This gear turns around a fixed tower in a small servo and drives a steel pinion above the tower. Heights are from the deck, radii from the gear's axis.

- Tower: 7 mm across, top at 5.3 mm. A plastic sleeve, 8.86 mm outside and 3.9 mm long, goes inside the gear and steadies it there.
- Driving pinion: 12 teeth of module 0.3, 20 degrees, shift 0.2, 9.1 mm away, toothed from 1.2 to 3.2 mm high. Reduction 4 : 1.
- Driven pinion, same axis: 11 teeth of module 0.3, shift 0.45, with its end turned down to 3.53 mm from 5.3 to 6.7 mm high, leaving stub teeth. It turns on a 1.5 mm pin, the end pin, which stands in the tower.
- Torque 0.47 N m at stall; about 1,200 rpm.
- Other gears turn below 1.2 mm, above 7.2 mm, and beyond a radius of 5.6 mm from 3.2 mm up.
- Greased, indoors.
- 3,000 a year.

The teeth must mesh low down while the driven pinion sits above the tower, so the gear is a cup: a toothed rim at the bottom, a drum over the tower and a roof that holds the pinion.

Four to one on 12 teeth gives 48, with a shift of 0.15 to suit the 9.1 mm centres. The rim is 1.2 mm thick and stays below the gear that passes overhead. The drum is 10.2 mm outside, 0.5 mm inside the limit, and its 8.8 mm bore grips the sleeve.

The roof is 1.3 mm thick. Eleven slots broached through it take the pinion's stubs, at about 0.47 N m / 1.6 mm = 294 N in all, or 69 MPa on their flanks. Steel gives little under a press, so the slots are held to 3.5 H7 across, and the pinion's designer is asked to hold its end to 3.53 ±0.012 mm: the press is then 0.006 to 0.042 mm. At its tightest it closes the pinion's bore by about 0.02 mm, which could grip the end pin, so that bore is lapped to run free after pressing.

It is turned and hobbed from 42CrMo4 steel, quenched and tempered before it is cut. The rim's teeth carry 65 N at stall, 180 MPa before the tooth's form is counted. With a form factor of about 2.4 that makes 430 MPa. Free-cutting brass yields at about 310 MPa, so brass teeth would bend at a stall; this steel yields at 750 MPa or more. The steel gear should be tested under repeated stalls.

CAD program (build123d, mm):

```python
"""Cup gear, of 42CrMo4 steel, quenched and tempered before it is cut. Heights are from its underside, which lies 1.5 mm above the deck."""

from math import acos, cos, pi, radians, sin, tan
from typing import NamedTuple
from build123d import *

LEAD_IN = 0.3
EDGE = 0.1
BACKLASH = 0.01  # off each gear's tooth thickness


class Teeth(NamedTuple):
    module: float
    count: int
    shift: float = 0
    pressure_angle: float = 20
    topped: float = 0  # off the tips, on the diameter
    backlash: float = BACKLASH

    @property
    def tip_d(self):
        return round(self.module * (self.count + 2 + 2 * self.shift) - self.topped, 3)

    @property
    def root_d(self):
        return round(self.module * (self.count - 2.5 + 2 * self.shift), 3)


CUP_RIM = Teeth(0.3, 48, 0.15)
CUP_PINION = Teeth(0.3, 11, 0.45, topped=0.07)  # the shift leaves a rim of one tooth's height round the end pin
CUP_RIM_T = 1.2
CUP_H = 5.2
DRUM_D = 10.2
DRUM_BEVEL = 0.35
CUP_BORE, CUP_TOP_T = 8.8, 1.3
CUP_SPIGOT_D = 3.5  # H7, for the pinion's stubs, 3.53 across
CUP_PILOT_D = 2.9
UP = (Align.CENTER, Align.CENTER, Align.MIN)


def polar(r, angle):
    return r * cos(angle), r * sin(angle)


def gear_outline(teeth):
    """Involute spur teeth, the first on +x."""
    alpha, step = radians(teeth.pressure_angle), 2 * pi / teeth.count
    pitch_r, tip_r, root_r = teeth.module * teeth.count / 2, teeth.tip_d / 2, teeth.root_d / 2
    base_r = pitch_r * cos(alpha)
    thickness = teeth.module * (pi / 2 + 2 * teeth.shift * tan(alpha)) - teeth.backlash
    start_r = max(base_r, root_r)
    radii = [start_r + (tip_r - start_r) * (k / 4) ** 1.5 for k in range(5)]
    flank = [(r, thickness / 2 / pitch_r + tan(alpha) - alpha - tan(acos(base_r / r)) + acos(base_r / r)) for r in radii]
    tip_half, root_half = flank[-1][1], flank[0][1]
    with BuildSketch() as outline:
        with BuildLine():
            for centre in (k * step for k in range(teeth.count)):
                for side in (-1, 1):
                    Spline(*[polar(r, centre + side * half) for r, half in flank])
                    if root_r < base_r:
                        Line(polar(root_r, centre + side * root_half), polar(base_r, centre + side * root_half))
                ThreePointArc(*[polar(tip_r, centre + a) for a in (-tip_half, 0, tip_half)])
                ThreePointArc(*[polar(root_r, centre + a) for a in (root_half, step / 2, step - root_half)])
        make_face()
    return outline.sketch


def keyed_bore(teeth, spigot_d, pilot_d):
    """The hole in a wheel that takes the stub teeth of its pinion; their flanks carry the torque."""
    with BuildSketch() as outline:
        add(gear_outline(teeth))
        Circle(spigot_d / 2, mode=Mode.INTERSECT)
        Circle(pilot_d / 2)
    return outline.sketch


def turned(*profile):
    """The half section of a round piece, from (diameter, height) corners."""
    with BuildSketch(Plane.XZ) as section:
        with BuildLine():
            Polyline(*[(d / 2, z) for d, z in profile], close=True)
        make_face()
    return section.sketch


def bore_section(d, mouth_z, floor_z, lead_in=LEAD_IN):
    """A flat-bottomed bore with a lead-in at its mouth."""
    way = 1 if floor_z > mouth_z else -1
    return turned((0, mouth_z), (d + 2 * lead_in, mouth_z), (d, mouth_z + way * lead_in), (d, floor_z), (0, floor_z))


with BuildPart() as cup:
    extrude(gear_outline(CUP_RIM), CUP_RIM_T, dir=(0, 0, 1))
    Cylinder(DRUM_D / 2, CUP_H, align=UP)
    chamfer(cup.edges().group_by(Axis.Z)[-1], DRUM_BEVEL)
    revolve(bore_section(CUP_BORE, 0, CUP_H - CUP_TOP_T), mode=Mode.SUBTRACT)  # hollow, over the tower
    revolve(bore_section(CUP_PILOT_D, CUP_H, 0, EDGE), mode=Mode.SUBTRACT)
    extrude(keyed_bore(CUP_PINION, CUP_SPIGOT_D, CUP_PILOT_D), CUP_H, dir=(0, 0, 1), mode=Mode.SUBTRACT)

result = cup.part
```
